A drive's cooling fan draws air in through the drive's side, and a guard must keep fingers off the blades. Origin: fan centre, y toward the drive's rear, z up.

- Fan: 50 x 50 x 10, blades sweeping to 23 radius, hub 12.5 radius.
- It lies in a bay with walls at y = -27.8 and 30. Air must not turn back beside the fan.
- Two M3 screws at (20, 20) and (-20, -20) pass through guard and fan into the heat sink.
- Two pegs, about 3.3 thick, at (-20, 20) and (20, -20), stand 1.3 above the fan's face.
- The drive's side face lies 1.5 above the fan. Neither guard nor screw heads may pass it.
- At least 800 mm² open to air of 50 °C.
- 30,000 a year.

Only 1.5 mm is free above the fan, so the guard is a flat 1.5 sheet. Aluminium 5052 does not rust in the air stream, and a progressive die suits the volume.

It is 56.7 x 50, wider than the fan, and so closes the bay on both sides of it with about half a millimetre to each wall.

Three rings of slots, 3 wide, lie over the blades at radii of 13, 17.5 and 22. No finger enters them. Four webs, 2.5 wide, tie the rings together. About 890 mm² stays open; the metal over the middle of the hub is left whole, since no air passes there.

The screws' 90° countersinks are 6.72 across and 1.1 deep, so the heads finish flush. Two 4 mm holes drop over the pegs and hold the guard in place while it is screwed down.

CAD program (CadQuery, mm):

```python
"""Fan guard, drawn flat: x runs toward the drive's rear (the brief's y), y runs up (its z), and z runs outward from the fan's face."""

import math
import cadquery as cq

FAN_W = 50
FAN_PITCH = 40
GUARD_T, GUARD_Y, GUARD_CORNER = 1.5, (-27.2, 29.5), 2  # the guard spans the fins' bay, so that no air turns back beside the fan
GUARD_HOLE, GUARD_PEG_HOLE, COUNTERSINK_D = 4.5, 4, 6.72  # ISO 10642 M3
GUARD_RINGS, GUARD_SLOT, GUARD_SPOKES, GUARD_WEB = (13, 17.5, 22), 3, 4, 2.5


def turned(point, degrees):
    """A point (x, y, and perhaps a corner radius) turned about the origin."""
    c, s = math.cos(math.radians(degrees)), math.sin(math.radians(degrees))
    return (point[0] * c - point[1] * s, point[0] * s + point[1] * c, *point[2:])


def fourfold(points):
    return [turned(p, 90 * k) for k in range(4) for p in points]


FAN_HOLES = fourfold([(FAN_PITCH / 2, FAN_PITCH / 2)])
FAN_SCREWS, FAN_PEGS = FAN_HOLES[::2], FAN_HOLES[1::2]


def guard_slots():
    """Rings of slots over the fan's blades, too narrow for a finger."""
    slots = cq.Workplane("XY")
    for r in GUARD_RINGS:
        slots = slots.union(
            cq.Workplane("XY").circle(r + GUARD_SLOT / 2).circle(r - GUARD_SLOT / 2).extrude(GUARD_T)
        )
    spokes = (
        cq.Workplane("XY")
        .polarArray(FAN_W / 4, 0, 360, GUARD_SPOKES)
        .box(FAN_W / 2, GUARD_WEB, GUARD_T, centered=(True, True, False))
    )
    return slots.cut(spokes).edges("|Z").fillet(1)


slots = guard_slots()
guard = (
    cq.Workplane("XY")
    .center(sum(GUARD_Y) / 2, 0)
    .rect(GUARD_Y[1] - GUARD_Y[0], FAN_W)
    .extrude(GUARD_T)
    .edges("|Z")
    .fillet(GUARD_CORNER)
    .cut(slots)
)
guard = (
    guard.faces(">Z")
    .workplane(origin=(0, 0, GUARD_T))
    .pushPoints(FAN_PEGS)
    .hole(GUARD_PEG_HOLE)
    .pushPoints(FAN_SCREWS)
    .cskHole(GUARD_HOLE, COUNTERSINK_D, 90)
)

result = guard
```
